Close the inner side of a stator slot once its coil is in, so that no wire can touch the tooth tips or fall into the air gap.

- The slot opens toward the rotor through a mouth 2.5 wide. Behind the tooth tips, 27.2 from the shaft axis, it is 4.7 wide and widens outward, each flank leaning 10°.
- A film liner, 0.2 thick, already covers the flanks. It stands 2.5 out of both ends of the 56.7 long stack.
- The coil behind is packed loosely enough to be pressed back a little.
- 230 V between phases, inverter-fed; cut-off at 130 °C; resin impregnation follows.
- 54,000 a year.

A flat strip would leave two open seams beside the liner, right at the tooth tips. This piece is a cap instead: its back spans the slot under the tips and its legs run 3.5 outward inside the liner. A discharge from wire to tooth would have to creep round that overlap.

PET film, 0.2 thick, is stiff enough once creased into a channel, and takes little room from the coil. The legs follow the flanks' 10° lean. The slot narrows toward its mouth, so the coil's pressure seats the cap against the tips and can't push it through the 2.5 opening.

It is 61.7 long, level with the liner's ends, so the protection is closed all round where the wires leave the stack. It slides in from one end, and the resin then fixes it. The film is laser cut and creased.

The model, in FreeCAD:

```python
"""Slot wedge. A cap of creased film under the tooth tips, with its legs along the liner's flanks. The origin is on the shaft axis, at the stack's front end; Z runs along the stack, and X outward through the slot's middle."""

from math import cos, pi, tan
import FreeCAD as App
import Part
from FreeCAD import Vector

SHEET = 0.35
SHEETS = 162
STACK = SHEETS * SHEET
SLOTS = 18
TOOTH_W = 4.8
SLOT_TOP = 27.2
SLOT_FLOOR = 39
FILM_T, LINER_OVER, WEDGE_LAP, WEDGE_ROUND = 0.2, 2.5, 3.5, 0.6  # the wedge is a cap whose legs lap inside the liner


def slot_half_width(u, inset=0):
    """Half a slot's width, u from the axis, between teeth with parallel flanks."""
    half = pi / SLOTS
    return u * tan(half) - (TOOTH_W / 2 + inset) / cos(half)


def slot_corners(top, floor, inset):
    return [(u, side * slot_half_width(u, inset)) for u, side in ((top, -1), (floor, -1), (floor, 1), (top, 1))]


def under_teeth(inset, reach):
    """The room inside the liner from the tooth tips to reach, less inset."""
    top = SLOT_TOP + inset
    points = [Vector(x, y, -LINER_OVER) for x, y in slot_corners(top, reach, FILM_T + inset)]
    room = Part.Face(Part.makePolygon(points + points[:1])).extrude(Vector(0, 0, STACK + 2 * LINER_OVER))
    corners = [e for e in room.Edges if e.Length > STACK and abs(e.CenterOfMass.x - top) < 0.01]
    return room.makeFillet(WEDGE_ROUND - inset, corners)


wedge = under_teeth(0, SLOT_TOP + WEDGE_LAP).cut(under_teeth(FILM_T, SLOT_FLOOR))

result = wedge
Part.show(result)
```
